Needed: the ring that keeps a lamp's glass in place on a seabed crawler, 20 a year.

- Datum: the housing's front face, lamp axis, z toward the beam, mm.
- Housing: face 96 across, four M4 threads 12 deep on an 84 circle, the first at the top. An O-ring of 3 cord lies in a groove 2.3 deep on a 67 circle.
- Glass: toughened, 74 diameter, 10 thick, lying on that O-ring. The beam needs 58 clear.
- The sea presses the glass onto the housing with 8 bar, proof 10. At the surface only the O-ring pushes it outward. The glass must not be pinched.
- Users want to add filters and guards without breaking the seal.
- The deck lies 52 below the axis.
- Knocks from stones, salt water, sand.

Glass cracks when a ring bends it, so this one does not clamp it. The seat is 10.2 mm deep for a 10 mm glass and 74.4 wide for 74. The O-ring pushes the glass up against the lip, where its squeeze is 17 per cent; at depth the sea takes it to 23. The gap is only 0.2 mm, and float glass sold as 10 mm may be 10.3 thick, which the screws would pinch. So the seat is turned 10.2 ±0.05 deep, and the glass is ordered 10 ±0.1 thick and measured before it goes in. With cord and groove true to size, the squeeze against the lip then stays between 12 and 22 per cent.

The ring is turned from 6061-T6 and hard anodised: 96 mm outside like the housing, 16 mm thick. The lip overlaps the glass by 8 mm all round and is 5.8 mm thick. Its bore is 58 mm and flares to 62 at the front.

Four M4 screws sit in counterbores 4 mm deep, so their heads end flush and stones find nothing to catch. On the same circle eight more holes of 5.5 mm fill the twelve places. Filters and guards push in there on pegs, outside the seal, and the four screws that hold the glass stay in.

CAD program (CadQuery, mm):

```python
"""Lamp bezel."""

import math
import cadquery as cq

CLEAR = {3: 3.4, 4: 4.5, 5: 5.5, 6: 6.6, 8: 9, 10: 11}
PORT_T, PORT_LAP, BEZEL_T = 10, 8, 16
LAMP_BORE = 58


def ring(pcd, count, start=0):
    return [(pcd / 2 * math.cos(a), pcd / 2 * math.sin(a)) for a in (math.radians(start + 360 * k / count) for k in range(count))]


def turned(*profile):
    """Revolves (diameter, z) corners about z."""
    return cq.Workplane("XZ").polyline([(d / 2, z) for d, z in profile]).close().revolve(360, (0, 0, 0), (0, 1, 0))


def mouth_d(bore):
    return bore + 38


def port_holes(bore, count, start=90):
    return ring(bore + 26, count, start)


bore = LAMP_BORE
screws = 4

outside, seat = mouth_d(bore), bore + 2 * PORT_LAP + 0.4
result = (
    turned((seat, 0), (outside, 0), (outside, BEZEL_T - 1), (outside - 2, BEZEL_T), (bore + 4, BEZEL_T), (bore, BEZEL_T - 2), (bore, PORT_T + 0.2), (seat, PORT_T + 0.2))
    .faces(">Z")
    .workplane(origin=(0, 0, BEZEL_T))
    .pushPoints(port_holes(bore, screws))
    .cboreHole(CLEAR[4], 7.5, 4)
    .faces(">Z")
    .workplane(origin=(0, 0, BEZEL_T))
    .pushPoints([p for k, p in enumerate(port_holes(bore, 12)) if k % (12 // screws)])
    .hole(5.5)
)
```
